- Lowest of five overlapping boards in the side wall of an outdoor hutch. It keeps rain out and the animal in.
- Datum: the floor of the groove in the rail below. That groove is 9.5 mm wide and 8 deep.
- The posts at both ends have grooves of the same width. Their floors are 470 mm apart, and the opening between the posts is 454.
- The next board's foot stands 71 mm above the datum. It is 9 mm thick, with its outer face flush with this one. Along its foot it has an outer lip, 4 thick and 7 high, with open space behind. It rests loose on this board's upper edge, as each board does on the one below, and can rise as the wood swells: at 14% moisture the top board has 9 mm of room above it in its groove.
- Wood moisture moves between 8 and 20%, and the boards must stay free to move.
- An animal may lean on it with 50 N.
- 10,000 a year, two to a hutch.

Rain must run off the outer face without finding a way in, so the upper edge becomes a tongue that stands behind the next board's lip. The tongue is 4.5 mm thick. With the 4 mm lip that leaves 0.5 mm of play in the 9 mm thickness, and the lap can't bind.

The board is 78 mm high: 71 mm of cover and 7 mm of lap. A cove of 10 mm radius leads down from the tongue to the full face, with 3 mm of flat showing below the lip. The lower edge is left square, because it sits in the rail's groove.

Stained spruce, sawn and coved from strip, is enough. The full-thickness part is about 60 mm high, so 50 N at mid-span gives 50 × 454 / 4 / (60 × 9² / 6) = 7 MPa. At 469 mm long, the board has 1 mm of end play and still enters each post by 7 mm or more.

The model, in FreeCAD:

```python
"""Side bottom board."""

import FreeCAD as App
import Part
from FreeCAD import Vector

DEPTH = 560
BAR, THICK = 35, 18  # section of all frames; edges that sanding eases are drawn sharp
SIDE = DEPTH - 2 * THICK
RELIEF = 1
GROOVE = 8
SEAT = BAR - GROOVE
BOARD, LAP = 9, 7
COVE, COVE_FLAT = 10, 3
SIDE_FIRST = 71
span = SIDE
cover = SIDE_FIRST

length = span - 2 * SEAT - RELIEF
x = -length / 2
low = cover - COVE_FLAT
high = cover + LAP + COVE
a = Vector(x, 0, high)
b = Vector(x, 0, low)
c = Vector(x, -2 * COVE, low)
d = Vector(x, -2 * COVE, high)
profile = Part.Wire([
    Part.LineSegment(a, b).toShape(),
    Part.Arc(b, Vector(x, -COVE, low - COVE), c).toShape(),
    Part.LineSegment(c, d).toShape(),
    Part.LineSegment(d, a).toShape(),
])
cove = Part.Face(profile).extrude(Vector(length, 0, 0))
piece = Part.makeBox(length, BOARD, cover + LAP, Vector(x, -BOARD / 2, 0)).cut(cove)

result = piece
Part.show(result)
```
